The holder is the tilting arm between a post and a spring plunger that carries a suction cup. Datum: the hinge axis is y, and the arm points along x.

- The post's ring is 25 mm across and lies between y = −10.5 and −0.5. The post's shoulder is 13.5 mm below the hinge.
- A cap sits in the ring from the far side, with two M5 threads at x = ±5 that begin at y = −1. M5 × 22 screws on 1.6 mm washers come through this arm and must reach at least 6 mm into them.
- The plunger's guide has an M12 × 1 thread, 24 mm long, square to the hinge at x = 22, y = −1. Its depth is adjustable. A nut 17 mm across flats locks it on top, and the arm must also grip it.
- The cup takes 4.7 N, 74 mm from the hinge.
- 800 a year.

The guide needs a long thread to stand straight, so the arm is 25 mm high and tapped M12 × 1 right through. Its round end then has a 12.5 mm radius, 1 mm clear of the post's shoulder.

Beside the ring the arm is cut back to a 12 mm lug. With that thickness the M5 × 22 screws reach nearly 8 mm into the cap. The cut ends at x = 13.5, which leaves 1 mm to the ring and 2.5 mm of metal to the thread.

A 1.5 mm slit runs outward from the thread, and an M5 screw at x = 34.5 pinches it on the guide. Nut and pinch together take the play out of the fine thread. The pinch also presses the guide slightly oval, so the rod inside needs some play.

It is milled from 6061-T6 from both sides and slit last, so the thread is cut in a stiff block. The outer corners have a 5 mm radius.

The part in OpenSCAD (millimetres):

```openscad
// Plunger holder.

$fn = 96;

eps = 0.01;

clearance = 5.5;
fine_edge = 0.3;
lock_screw = 5;  // the M5 that pinches the guide; the hinge is locked by M5 too, at 4 N m
pivot_hole = 5.2;

h = 25;
back = 11.5;
front = -13.5;
lug = -0.5;
step = 13.5;
end = 39.5;
bore_at = 22;
screw_at = 34.5;
slit = 1.5;
holder_corner_r = 5;
holder_mid = (back + front) / 2;
cap_screw_pitch = 10;
guide_thread = 12;

// A swivel seen along its pivot: round about the pivot, square at the far end.
module arm_outline(height, end, corner_r) {
    hull() {
        circle(d = height);
        for (side = [-1, 1])
            translate([end - corner_r, side * (height / 2 - corner_r)])
                circle(r = corner_r);
    }
}

// A lug and a block, still without its slit and pinch screw.
module split_arm() {
    difference() {
        translate([0, back, 0])
            rotate([90, 0, 0])
                linear_extrude(back - front)
                    arm_outline(h, end, holder_corner_r);
        translate([-h / 2 - eps, front - eps, -h / 2 - eps])
            cube([step + h / 2 + eps, lug - front + eps, h + 2 * eps]);
    }
}

// A hole from the back face toward the front.
module back_hole(x, d, depth) {
    translate([x, back + eps, 0])
        rotate([90, 0, 0])
            cylinder(d = d, h = depth + eps);
}

// The pinch screw's thread, with a lead-in at the front face.
module screw_thread() {
    translate([screw_at, front, 0])
        rotate([-90, 0, 0]) {
            translate([0, 0, -eps])
                cylinder(d = lock_screw, h = back - front + 2 * eps);
            translate([0, 0, -eps])
                cylinder(r1 = lock_screw / 2 + fine_edge + eps,
                         r2 = lock_screw / 2 - eps,
                         h = fine_edge + 2 * eps);
        }
}

difference() {
    split_arm();

    translate([bore_at, holder_mid, -h / 2 - eps])
        cylinder(d = guide_thread, h = h + 2 * eps);

    back_hole(screw_at, clearance, back - holder_mid);
    screw_thread();

    translate([bore_at, holder_mid - slit / 2, -h / 2 - eps])
        cube([end, slit, h + 2 * eps]);

    for (side = [-1, 1])
        back_hole(side * cap_screw_pitch / 2, pivot_hole, back - lug + eps);
}
```
